A valve's drive nut spins between two thrust rings in a cast 304 housing. This part holds the stack down, and must come out for service from above. Zero is the shoulder inside the housing.

Below the shoulder the bore is 60.2 mm; above it, 63 mm. An M65 × 2 thread runs from 8.5 to 21 mm. The upper thrust ring, 48 × 60 mm, lies just under the shoulder, and the stack has 0.3 mm of play that tightening must not change. The nut's 44 mm shank turns through the middle, carrying a 41 × 2 mm O-ring at 6 mm that needs a smooth running bore. An M6 lock screw comes in from the side at 5 mm. The actuator's claws sweep down to 23 mm.

The worst upward thrust is 22 kN. The place is greased but outdoors. Quantity: 2,000 a year.

Like steels gall when screwed together, so against the 304 housing I use 420, turned from hollow bar. That alone is not enough, as two stainless steels can still seize when dry, so the thread is coated with anti-seize paste before the ring goes in.

The lower end is a plain nose, 62 mm across and 9 mm high. It lands on the housing's shoulder, so the shoulder sets the nut's play, however hard the ring is tightened. The lock screw presses on this plain land and spares the thread.

Above it about 10 mm of thread is engaged, five turns. At 22 kN the flanks carry 22,000 / (π × 64 × 1.08 × 5) = 20 MPa.

The bore is 44.2 mm, which leaves 1.6 mm for the 2 mm O-ring, a squeeze of 20%. Its lower edge opens at 20° to 45.7 mm, wider than the free ring's 45 mm, so the ring slips in uncut.

At 22 mm high the part stays under the claws. A pin spanner turns it by two 5 mm holes, 6 mm deep, in the top face.

The part in CadQuery (millimetres):

```python
"""Retainer."""

import math
import cadquery as cq

RETAINER_D = 65
RETAINER_H = 22
RETAINER_BORE = 44.2
RETAINER_EDGE = 1.5
NOSE_D, NOSE_H = 62, 9  # plain land for the lock screw
SEAL_LEAD, SEAL_LEAD_ANGLE = 2, 20
SPANNER_PCD, SPANNER_HOLE, SPANNER_DEPTH = 53.5, 5, 6

r, bore, nose = RETAINER_D / 2, RETAINER_BORE / 2, NOSE_D / 2
retainer = (
    cq.Workplane("XZ")
    .polyline([
        (bore, SEAL_LEAD),
        (bore + SEAL_LEAD * math.tan(math.radians(SEAL_LEAD_ANGLE)), 0),
        (nose, 0),
        (nose, NOSE_H),
        (r, NOSE_H + r - nose),
        (r, RETAINER_H - RETAINER_EDGE),
        (r - RETAINER_EDGE, RETAINER_H),
        (bore, RETAINER_H),
    ])
    .close()
    .revolve(360, (0, 0, 0), (0, 1, 0))
    .faces(">Z")
    .workplane(origin=(0, 0, RETAINER_H))
    .polarArray(SPANNER_PCD / 2, 0, 360, 2)
    .hole(SPANNER_HOLE, SPANNER_DEPTH)
)

result = retainer
```
